- Carries the induced current in the rotor of a 55 W two-pole motor: a bar in every slot, joined at both ends.
- Rotor core: 39.5 across, 40 long, with 15 closed slots twisted by 24° over the length. Each is 4 wide at radius 16.9 and 2.4 at radius 13, and reaches from radius 11.8 to 18.9.
- The core's outside is ground afterwards, and a shaft 10.06 across at its knurl is pressed into its bore.
- Winding heads surround both ends, from radius 21 outward.
- Ahead of the core, a bearing hub stands 10.7 away; behind it, 19.3.
- 2,650 rpm, warm, in either direction; low resistance and good balance. 5,000 a year.

Fifteen twisted, closed slots can hardly be filled with loose bars, so the cage is die-cast into the core. A380 casts well but conducts worse than pure aluminium, and generous sections make up for that.

The bars fill the slots, 21 mm² each. In a two-pole rotor with 15 bars, an end ring carries 1 / (2 sin 12°) = 2.4 times a bar's current. Each ring has about 90 mm², over four times a bar, so it runs at a lower current density than the bars.

The rings are 8 mm long, which leaves 2.7 mm to the bearing hub. They reach from radius 7.5, clear of the shaft, to 19.1. That covers the slots by 0.2, stays below the surface to be ground, and leaves 1.9 mm to the winding. Their sides are drafted and the outer edges rounded to leave the die. The finished rotor is balanced.

CAD program (build123d, mm):

```python
"""Cage."""

from functools import cache
from math import cos, radians, sin
from build123d import *

STACK_L = 40
BARS, BAR_D, BAR_R, BAR_FOOT, SKEW = 15, 4, 16.9, 13, 24  # bars and rings are sized for the alloy's 0.085 ohm mm2/m when warm
END_RING_IN = 7.5
END_RING_L = 8


def polar(r, angle, about=(0, 0)):
    return about[0] + r * cos(radians(angle)), about[1] + r * sin(radians(angle))


def twisted(face, length, angle):
    return Solid.extrude_linear_with_rotation(face, (0, 0, 0), (0, 0, length), angle)


def turned(profile, rounds=(), radius=1, at=(0, 0), mode=Mode.ADD):
    """Revolves (radius, z) points about z; those numbered in rounds are filleted."""
    with BuildSketch(Plane.XZ, mode=Mode.PRIVATE) as section:
        Polygon(*profile, align=None)
        if rounds:
            fillet([section.vertices().sort_by_distance((*profile[k], 0))[0] for k in rounds], radius)
    add(Pos(*at) * Solid.revolve(section.sketch.face(), 360, Axis.Z), mode=mode)


@cache
def rotor_bars():
    """Pear-shaped, so that the teeth between them have parallel sides."""
    lean = 180 / BARS
    head, foot = BAR_D / 2, BAR_D / 2 - (BAR_R - BAR_FOOT) * sin(radians(lean))
    (x, y), (u, v) = polar(head, 90 + lean, (BAR_R, 0)), polar(foot, 90 + lean, (BAR_FOOT, 0))
    with BuildSketch(mode=Mode.PRIVATE) as section:
        with BuildLine():
            ThreePointArc((x, -y), (BAR_R + head, 0), (x, y))
            Line((x, y), (u, v))
            ThreePointArc((u, v), (BAR_FOOT - foot, 0), (u, -v))
            Line((u, -v), (x, -y))
        make_face()
    bar = twisted(section.face(), STACK_L, SKEW)
    return [Rot(Z=360 * k / BARS) * bar for k in range(BARS)]


bars, r = rotor_bars(), BAR_R + BAR_D / 2 + 0.2
with BuildPart() as cage:
    for near, way in ((0, -1), (STACK_L, 1)):
        far = near + way * END_RING_L
        turned([(END_RING_IN, near), (r, near), (r - 0.3, far), (END_RING_IN + 0.5, far)], [2, 3])
    add(bars)

result = cage.part
```
